- Holds an air regulator and a hose-anchoring plate above the roof of a robot's moving arm.
- Datum: a point on the mounting plane. x runs forward along the arm, y across.
- Two posts with M6 threads at x = 18, y = ±14.
- Regulator: its back leans 20° rearward, on a plane 4 mm ahead of the parallel one through the datum, measured square to it. Two M5 screws enter it from behind, 155 mm up the slope, at y = −15 and 3.
- Hose plate: lies against the side at y = 34, on two M5 screws 158 and 184 mm up the slope, 14 mm behind the same leaning plane through the datum, measured square to it.
- A hose bundle is tied to the other side, 110 mm up.
- Load: 1.5 kg in all, without the mast itself, 150 mm above the foot; 100 m/s² once, in a crash (estimates).
- Coolant mist. 500 a year.

A crash puts 1.5 × 100 = 150 N on the top, or 22.5 N m at the foot. The mast's own 0.66 kg, centred 90 mm up, adds 66 × 0.09 = 5.9 N m, which makes 28.4. I make the mast from one sheet of S355, 4 mm thick, laser-cut, bent and zinc plated.

The upper part is a channel 68 mm wide with 26 mm flanges, which makes it stiff. Its web gives the regulator's leaning face, and its flanges give the side faces for hose plate and hose tie.

The foot is a 32 mm tongue, bent forward. It is 50 mm wide, so its bend stays clear of the flanges' bends. Through its two 6.6 mm holes the section is 36.8 × 4²/6 = 98 mm³, and the stress 290 MPa. S355 yields at 355.

Threads for the hose plate are tapped after bending, so that they line up. One flange has a 6 mm hole for the tie, whose other leg goes round the edge. The web has one more M5 thread.

CAD program (CadQuery, mm):

```python
"""Mast. A leaning channel; the origin lies under the bend of its foot."""

import math
import cadquery as cq

CLEAR = {3: 3.4, 4: 4.5, 5: 5.5, 6: 6.6, 8: 9, 10: 11}
MAST_POSTS = ((110, 10), (110, 38))
STAND_T = 4  # the sheet's thickness
MAST_AT, MAST_LEAN, MAST_H, MAST_W, MAST_FLANGE, MAST_FOOT = (92, 24), 20, 196, 68, 26, 32
REGULATOR_AT, REGULATOR_SCREWS, WING_SCREWS, MAST_STUD = (-6, 155), 18, (158, 184), (20, 84)  # across and up the mast; WING is the hose plate
TIE_HOLE_D = 6  # the hole for the hose tie


def polar(radius, angle):
    return radius * math.cos(math.radians(angle)), radius * math.sin(math.radians(angle))


def shifted(points, x, y=0):
    return [(px + x, py + y) for px, py in points]


REGULATOR_PLACES = [(REGULATOR_AT[0] + side * REGULATOR_SCREWS / 2, REGULATOR_AT[1]) for side in (1, -1)]
WING_PLACES = [(12 - MAST_FLANGE, z) for z in WING_SCREWS]
MAST_TIE = (12 - MAST_FLANGE, 110)  # one leg of this tie goes round the flange's edge

t, half, shoulder = STAND_T, MAST_W / 2, 20

# the foot, bent from the web's lean to the level
top = polar(shoulder, 90 + MAST_LEAN)
across = polar(t, MAST_LEAN)
inner = (t / math.tan(math.radians((90 + MAST_LEAN) / 2)), t)
foot = (
    cq.Workplane("XZ")
    .polyline([top, (0, 0), (MAST_FOOT, 0), (MAST_FOOT, t), inner, (top[0] + across[0], top[1] + across[1])])
    .close()
    .extrude(half - 2 * t - 1, both=True)
    .edges(cq.selectors.NearestToPointSelector((0, 0, 0)))
    .fillet(2 * t)
    .edges(cq.selectors.NearestToPointSelector((inner[0], 0, inner[1])))
    .fillet(t)
    .copyWorkplane(cq.Workplane("XY"))
    .pushPoints(shifted(MAST_POSTS, -MAST_AT[0], -MAST_AT[1]))
    .circle(CLEAR[6] / 2)
    .cutBlind(t)
)

# the channel, drawn upright
base = (t - MAST_FLANGE, 0, shoulder)
inside = (
    cq.Workplane("XY", origin=base)
    .box(MAST_FLANGE - t, MAST_W - 2 * t, MAST_H - shoulder, centered=(False, True, False))
    .edges("|Z and >X")
    .fillet(t)
)
channel = (
    cq.Workplane("XY", origin=base)
    .box(MAST_FLANGE, MAST_W, MAST_H - shoulder, centered=(False, True, False))
    .edges("|Z and >X")
    .fillet(2 * t)
    .cut(inside)
    # web
    .copyWorkplane(cq.Workplane("YZ"))
    .pushPoints(REGULATOR_PLACES)
    .circle(CLEAR[5] / 2)
    .cutBlind(t)
    .copyWorkplane(cq.Workplane("YZ"))
    .pushPoints([MAST_STUD])
    .circle(5 / 2)
    .cutBlind(t)
    # flanges
    .copyWorkplane(cq.Workplane("XZ", origin=(0, half, 0)))
    .pushPoints(WING_PLACES)
    .circle(5 / 2)
    .cutBlind(t)
    .copyWorkplane(cq.Workplane("XZ", origin=(0, t - half, 0)))
    .pushPoints([MAST_TIE])
    .circle(TIE_HOLE_D / 2)
    .cutBlind(t)
)

result = foot.union(channel.rotate((0, 0, 0), (0, 1, 0), -MAST_LEAN))
```
